Inside a sealed inspection lamp, light from a flat LED must be led forward to the window. Design the piece that does it. Datum: a ledge in the lamp body, facing forward.

- The ledge is 0.8 mm wide, from 39 to 40.6 mm diameter. The 40.6 mm bore runs forward for 3.8 mm.
- Ahead of the bore lies the window's O-ring, 41 × 3.5 mm, which needs a wall on its inside.
- The window's inner face is 6.5 mm forward and can come 0.2 mm closer under water pressure. It must not be touched.
- LED: lit area 32 mm across, 1.8 mm behind the ledge. Solder joints lie at 17.7 mm radius, 2.5 mm behind it, and must stay clear.
- The LED takes 16 W, so the place is warm.
- The piece must not rattle loose.
- Quantity: 120 a year.

A plain ring with a conical bore is enough here, turned from 6061 and left bright so that the metal itself reflects.

The cone opens from 32.6 mm, just outside the lit area, to 37 mm at the front, over 5.6 mm. A 0.5 mm cylinder at the rear avoids a sharp edge next to the LED.

The outside is 40.68 mm, 0.08 mm over the bore, so the ring is pressed in and needs no screws or glue. A 0.3 mm chamfer leads it in, and its foot stops on the ledge. That keeps it 2.5 mm clear of the solder joints.

The length of 6.1 mm comes from the window: 0.4 mm stays free, and 0.2 mm when water presses the glass in. The part that stands out of the bore is the inner wall for the O-ring.

CAD program (CadQuery, mm):

```python
"""Reflector. z runs rearward from the lamp's front: the window's inner face is at 9, the ledge at 15.5."""

import cadquery as cq

PRESS = 0.04
LAMP_FACE = 9
REFLECTOR_D, REFLECTOR_SEAT = 40.6, 15.5  # the reflector stands on a shoulder, 2.5 clear of the LED's board and its solder joints

r, rim, foot = REFLECTOR_D / 2 + PRESS, LAMP_FACE + 0.4, REFLECTOR_SEAT

result = (
    cq.Workplane("XZ")
    .polyline([(18.5, rim), (r, rim), (r, foot - 0.3), (r - 0.3, foot), (16.3, foot), (16.3, foot - 0.5)])
    .close()
    .revolve(360, (0, 0), (0, 1))
)
```
